Each drive wheel of a robotic mower runs in a housing that closes a 54 mm port in the plastic hull and also holds the gear motor; 60,000 a year are needed, in wet grass and under hose jets. Measured outward from the hull's pad, with its four screws at 36 x 17 mm from the axle, a foam ring needs a 1 mm gap, two 6001 bearings (28 mm outside, 8 mm wide) sit at 10 and 21 mm, a 30 x 7 mm shaft seal at 32 mm, the wheel's guard ring of 37 mm bore begins at 33 mm and its hub at 41 mm. The motor's plate, 52 mm across with four screws on a 43 mm circle, seats 5.3 mm inside the pad, and the wheel puts up to 62 N at 48 mm and reacts 6 N m.

The load hangs outside both bearings, so the outer one carries 62 × 34 / 11 = 190 N and the tube round it wants to tip. I mould the housing in PA6-GF30, with a 3 mm flange and a tube 34.6 mm across, braced by four gussets that reach 29 mm out.

Bearings need parallel seats, and moulding needs draft. Two core pins therefore meet between the seats, which are bored afterwards to 27.96 mm for a light press fit. The 3 mm land left between them stops each bearing from its own side.

The tube ends 39.5 mm out, so it enters the wheel's guard ring by 6.5 mm with 1.1 mm of gap, and long grass can't wind straight onto the seal.

Inside, a pilot ring of 53.8 mm centres the housing in the port, and its end carries the motor's plate. Raised pads at the four hull screws keep the 1 mm gap, so the screws can't crush the foam.

CAD program (build123d, mm):

```python
"""Bearing housing. z runs outward along the axle from the mower's centre plane; the hull's pad lies at z = 146."""

import math
from build123d import *

WALL = 3
SIDES = (-1, 1)  # either side of the axle
CLEAR = 4.5
SMALL_PILOT = 2.3
SMALL_BOSS = 6
SEAT_GRIP = 0.04  # interference of a bearing in plastic
WHEEL_Y = 173
PORT_GAP = 1
SPACER_D = 7.5
PAD_Y, PORT_D, PORT_SCREWS = 146, 54, [(u * 36, v * 17) for u in SIDES for v in SIDES]
MOTOR_Y = 139.5
PLATE_PCD = 43
PLATE = 1.2
FLANGE, FLANGE_R = (84, 46, 6), 31
HOUSING_Y, HOUSING_END = PAD_Y + PORT_GAP, 185.5
BEARING_Y = (156, 167)
SEAL_D = 30


def tan(degrees):
    return math.tan(math.radians(degrees))


def polar(radius, count, start=0):
    return [(radius * math.cos(a), radius * math.sin(a)) for a in (math.radians(start + 360 * k / count) for k in range(count))]


def peg(d, root, tip, draft=0.6):
    """A boss or core pin along z, d across at its tip and wider toward its root."""
    seat = Plane((0, 0, root), x_dir=(1, 0, 0), z_dir=(0, 0, tip - root))
    length = abs(tip - root)
    return Solid.make_cone(d / 2 + length * tan(draft), d / 2, length, seat) if draft else Solid.make_cylinder(d / 2, length, seat)


def section(points, plane=Plane.XZ):
    """A face from corner points; on the XZ plane they are radius and height, for a revolve."""
    return Face(Wire.make_polygon([plane.from_local_coords(p) for p in points]))


def bearing_seat(d, mouth, floor, bored):
    """The seat of an outer ring with its lead-in: as bored, or as moulded with stock and draft."""
    seat = peg(d - SEAT_GRIP, mouth, floor, 0) if bored else peg(d - 0.6, mouth, floor, 1)
    return seat + peg(d - 0.6, mouth, mouth + math.copysign(0.9, floor - mouth), 30)


PLATE_SCREWS = polar(PLATE_PCD / 2, 4, 45)


def at(spots, *bodies):
    """Copies of the bodies at each spot."""
    return [body.moved(Pos(*spot)) for spot in spots for body in bodies]


bored = True

face, flange, (first, second) = MOTOR_Y + PLATE, HOUSING_Y + WALL, BEARING_Y
with BuildPart() as housing:
    with BuildSketch(Plane.XY.offset(HOUSING_Y)):
        RectangleRounded(*FLANGE)
        Circle(FLANGE_R)
    extrude(amount=WALL)
    add(at(PORT_SCREWS, peg(SPACER_D, HOUSING_Y + 1, PAD_Y)))
    add(at(PORT_SCREWS, peg(CLEAR, PAD_Y - 1, flange + 1, 0)), mode=Mode.SUBTRACT)
    revolve(section([(24.4, HOUSING_Y + 1), (24.5, face), (PORT_D / 2 - 0.7, face), (PORT_D / 2 - 0.18, face + 0.6), (PORT_D / 2 - 0.1, HOUSING_Y + 1)]), Axis.Z)  # pilot in the hull's port
    add(peg(SEAL_D + 4.6, flange - 1, HOUSING_END))
    add(at(PLATE_SCREWS, peg(SMALL_BOSS + 0.6, HOUSING_Y + 1, face), peg(SMALL_BOSS, flange - 1, flange + 2)))
    with PolarLocations(0, 4):
        add(Solid.make_loft([Wire.make_rect(long, thick, Plane((15 + long / 2, 0, z))) for long, thick, z in ((14.5, 2.2, flange - 1), (2.6, 1.6, WHEEL_Y + 2))], ruled=True))
    add([peg(28.8, HOUSING_Y, first, 1.5), bearing_seat(28, first, first + 8, bored), peg(24, first, second, 1.5), bearing_seat(28, second + 8, second, bored)], mode=Mode.SUBTRACT)  # seats of two 6001 bearings
    add([peg(SEAL_D - 0.45, HOUSING_END, second + 8, 1), peg(SEAL_D - 0.2, HOUSING_END, HOUSING_END - 0.8, 25)], mode=Mode.SUBTRACT)  # and of a shaft seal
    add(at(PLATE_SCREWS, peg(SMALL_PILOT + 0.1, face, flange)), mode=Mode.SUBTRACT)

result = housing.part
```
